- Takes a switch handle's turn, carries two springs past dead centre, then throws the contacts' cross shaft. It swings 90 degrees.
- Datum: handle shaft axis; Z forward from the cross shaft's axis.
- Handle shaft: round ahead of Z = -21.3, tapering rearward by 0.5 degrees a side from 11 mm at Z = 0 to 10.6 mm at Z = -21.3. Behind that, an 8 mm core with two opposite lugs on the same taper, each 70 degrees wide, which must have 40 degrees of free travel.
- Rear frame: 14.25 mm bearing, Z = -30.5 to -27. At each end of the swing a stop face lies 4.8 mm from the line through the two spring pivots.
- Spring struts: 4.8 mm eyes, 2 mm thick, centred at Z = -22.7, opposite each other at radius 12. Each pushes up to 490 N.
- Cross shaft: its jaws want a ball of 3 mm radius, centred at Z = -6, radius 12, square to the struts. Up to 470 N.
- A light return spring hooks round the ball's support.
- 30,000 a year.

Pivots, drive peg, bearing and slits have to keep their angles to each other, so they are one zinc die casting, drawn along the axis.

A 4 mm plate carries everything. Its arms are 9.5 mm wide and their flat sides meet the frame's stops. The strut pins are 4.6 mm across: 490 N at 1.2 mm from the plate gives about 61 MPa in bending.

The drive peg stands 11.5 mm off the plate to the ball's centre. A straight 6 mm peg would see 470 x 11.5 / 21.2 = 255 MPa at its root, too much for zinc. I taper it by 4 degrees to 7.6 mm, which halves that to 125 MPa, with a 1.8 mm fillet and a rib behind from the boss.

The boss is 14.2 mm across and runs in the rear frame; the round part of the handle shaft is the front bearing. Behind it, two slits of 110 degrees take the 70 degree lugs and leave the 40 degrees of free travel. About 1.7 mm of wall remains round them.

CAD program (CadQuery, mm):

```python
"""Actuator. The springs on its two pins (on Y) snap it past centre, and its drive pin (on X) then throws the cross shaft."""

from math import cos, radians, sin, tan
import cadquery as cq

WALL = 2
DRAFT = 0.6
MECH_W = 37
THROW = 90
FREE_TRAVEL = 40
BACK = -32.5
SHAFT_D = 11
CORE_R = 4
LUG_ANGLE = 70
SHAFT_DRAFT = 0.5
CRANK_R, ARM_W, PLATE_Z, BOSS_D, PIN_D = 12, 9.6, (-21.5, -17.5), 14.2, 4.6
DRIVE_R, BALL_R, BALL_Z, DRIVE_TAPER, DRIVE_FILLET = 12, 3, -6, 4, 1.8


def both_halves(points):
    """Closes the upper half of an outline with its mirror image."""
    return points + [(x, -y, *r) for x, y, *r in reversed(points) if y]


def level(z):
    return cq.Workplane("XY", origin=(0, 0, z))


def outline(points, z):
    """A polygon at a level; a third number rounds that corner."""
    wire = cq.Wire.makePolygon([cq.Vector(p[0], p[1], z) for p in points], close=True)
    for x, y, r in (p for p in points if len(p) == 3):
        corner = min(wire.Vertices(), key=lambda v: (v.Center() - cq.Vector(x, y, z)).Length)
        wire = wire.fillet2D(r, [corner])
    return level(z).add(wire).toPending()


rear, (slit, bore) = BACK + WALL + 0.05, (SHAFT_D / 2 + z * tan(radians(SHAFT_DRAFT)) + 0.05 for z in PLATE_Z)

# Plate: crank arms, hub and the arm of the drive pin
height = BALL_Z - PLATE_Z[0]
arm_x, arm_y = (ARM_W - 0.1) / 2, CRANK_R + 3
plate = (
    outline(both_halves([(-arm_x, arm_y, 1.5), (arm_x, arm_y, 1.5)]), PLATE_Z[0])
    .extrude(height, taper=1.5)
    .union(level(PLATE_Z[0]).circle(BOSS_D / 2 + 2).extrude(height, taper=1.5))
    .union(outline(both_halves([(0, 10.5), (DRIVE_R + 3.95, 2.7, 3.9)]), PLATE_Z[0]).extrude(height, taper=1.5))
)

drive_pin = level(BALL_Z).center(DRIVE_R, 0).circle(BALL_R).extrude(PLATE_Z[1] - BALL_Z, taper=-DRIVE_TAPER)
actuator = (
    level(PLATE_Z[0])
    .circle(MECH_W / 2)
    .extrude(PLATE_Z[1] - PLATE_Z[0])
    .union(drive_pin)
    .edges(cq.selectors.NearestToPointSelector((DRIVE_R, 0, PLATE_Z[1])))
    .fillet(DRIVE_FILLET)
    .intersect(plate)
)

# Rib from the boss to the root of the drive pin
rib = outline(both_halves([(0, 6.8), (8, 5.8, 6), (DRIVE_R + 2, 3, 2)]), PLATE_Z[0]).extrude(-WALL, taper=3)
boss = level(PLATE_Z[0]).circle(BOSS_D / 2).extrude(rear - PLATE_Z[0], taper=DRAFT)
pins = level(PLATE_Z[0]).pushPoints([(0, CRANK_R), (0, -CRANK_R)]).circle(PIN_D / 2).extrude(-4, taper=1)
ball = level(BALL_Z).center(DRIVE_R, 0).sphere(BALL_R, angle1=0, angle2=90)
actuator = actuator.union(rib).union(boss).union(pins).union(ball)

# The control shaft is its front bearing; behind that, slits are wider than the shaft's lugs by the free travel
actuator = actuator.cut(level(PLATE_Z[1]).circle(bore).extrude(PLATE_Z[0] - PLATE_Z[1], taper=SHAFT_DRAFT))
actuator = actuator.cut(level(PLATE_Z[0]).circle(CORE_R + 0.05).extrude(rear - PLATE_Z[0], taper=SHAFT_DRAFT))
slit_r, half = slit - 0.01, radians((LUG_ANGLE + FREE_TRAVEL) / 2)
sector = (
    level(PLATE_Z[0])
    .lineTo(slit_r * cos(half), -slit_r * sin(half))
    .threePointArc((slit_r, 0), (slit_r * cos(half), slit_r * sin(half)))
    .close()
    .extrude(rear - PLATE_Z[0], taper=SHAFT_DRAFT)
)
for turn in (-THROW / 2, 180 - THROW / 2):
    actuator = actuator.cut(sector.rotate((0, 0, 0), (0, 0, 1), turn - FREE_TRAVEL / 2))

result = actuator
```
